Copper wires lie in the stator slots of an inverter-fed motor. Once a slot is wound, its open side must be shut. Radii are from the shaft axis.

- The core is 290 mm long, with its bore at radius 62.5 mm.
- The slot's mouth is 3 mm wide up to radius 63.5 mm, then flares to 6.1 mm at radius 65 mm.
- From there a 0.5 mm insulating liner covers the walls. They open by 5 degrees a side; inside the liner the slot is 5.3 mm wide at radius 66 mm.
- The liner stands out 4 mm at each end of the core.
- No straight path may lead from copper to steel. The voltage comes in steep pulses from a 400 V inverter.
- The part goes in endwise, takes 155 °C and is later bonded with resin.
- It must take little room from the copper.
- 36 a motor, 36,000 a year.

A flat strip would shut the mouth but leave a seam at each edge, where copper could face steel. I use a hood instead: a round crown with two legs that lap 3 mm inside the liner, from radius 66 to 69 mm. Any path out must then creep round the lap.

The film is PPSU, 0.5 mm thick like the liner, formed hot as it comes off the roll and cut to length. That suits 36,000 simple pieces of one section.

The crown's outside radius is 2.6 mm, so its top lies at radius 63.4 mm, just inside the slot's mouth and 0.9 mm clear of the bore. The legs open by 5 degrees a side and lie flat on the liner. Being thin, the hood leaves the space beneath it to the wires.

At 298 mm it ends level with the liner, 4 mm beyond the core at both ends.

The model, in build123d:

```python
"""Slot wedge. It closes the slot under the tooth tips and laps 3 mm inside the liner, so that no seam leads from the copper to the steel."""

from math import cos, radians, sin, tan
from build123d import *

CORE_L = 290
STATOR_SLOTS = 36
SLOT_CENTRE, SLOT_R, SLOT_SLANT = 79.5, 4.3, 180 / STATOR_SLOTS
LINER_T, LINER_CUFF = 0.5, 4  # a heavy liner, for the inverter's steep pulses
WEDGE_CENTRE, WEDGE_END = 66, 69  # the wedge is a hood of the same film, whose legs lap inside the liner


def polar(r, angle):
    return r * cos(radians(angle)), r * sin(radians(angle))


def slot_half_width(r, inset=0.0):
    """The slot widens so that the teeth are parallel."""
    return (SLOT_R - inset) / cos(radians(SLOT_SLANT)) - (SLOT_CENTRE - r) * tan(radians(SLOT_SLANT))


WEDGE_R = slot_half_width(WEDGE_CENTRE, LINER_T) * cos(radians(SLOT_SLANT))
WEDGE_LEG = (WEDGE_END - WEDGE_CENTRE) / cos(radians(SLOT_SLANT))


def wedge_leg(r):
    """Root and tip of the wedge's leg on +y, on the face that lies r from the hood's centre."""
    root = Vector(WEDGE_CENTRE, 0) + polar(r, 90 + SLOT_SLANT)
    return root, root + polar(WEDGE_LEG, SLOT_SLANT)


def flipped(point):
    return Vector(point.X, -point.Y)


inner, outer = wedge_leg(WEDGE_R - LINER_T), wedge_leg(WEDGE_R)
with BuildPart() as wedge:
    with BuildSketch():
        with BuildLine():
            for (root, _), r in ((inner, WEDGE_R - LINER_T), (outer, WEDGE_R)):
                ThreePointArc(flipped(root), (WEDGE_CENTRE - r, 0), root)
            Polyline(*inner, *outer[::-1])
            Polyline(*[flipped(p) for p in (*inner, *outer[::-1])])
        make_face()
    extrude(amount=CORE_L + 2 * LINER_CUFF)

result = wedge.part
```
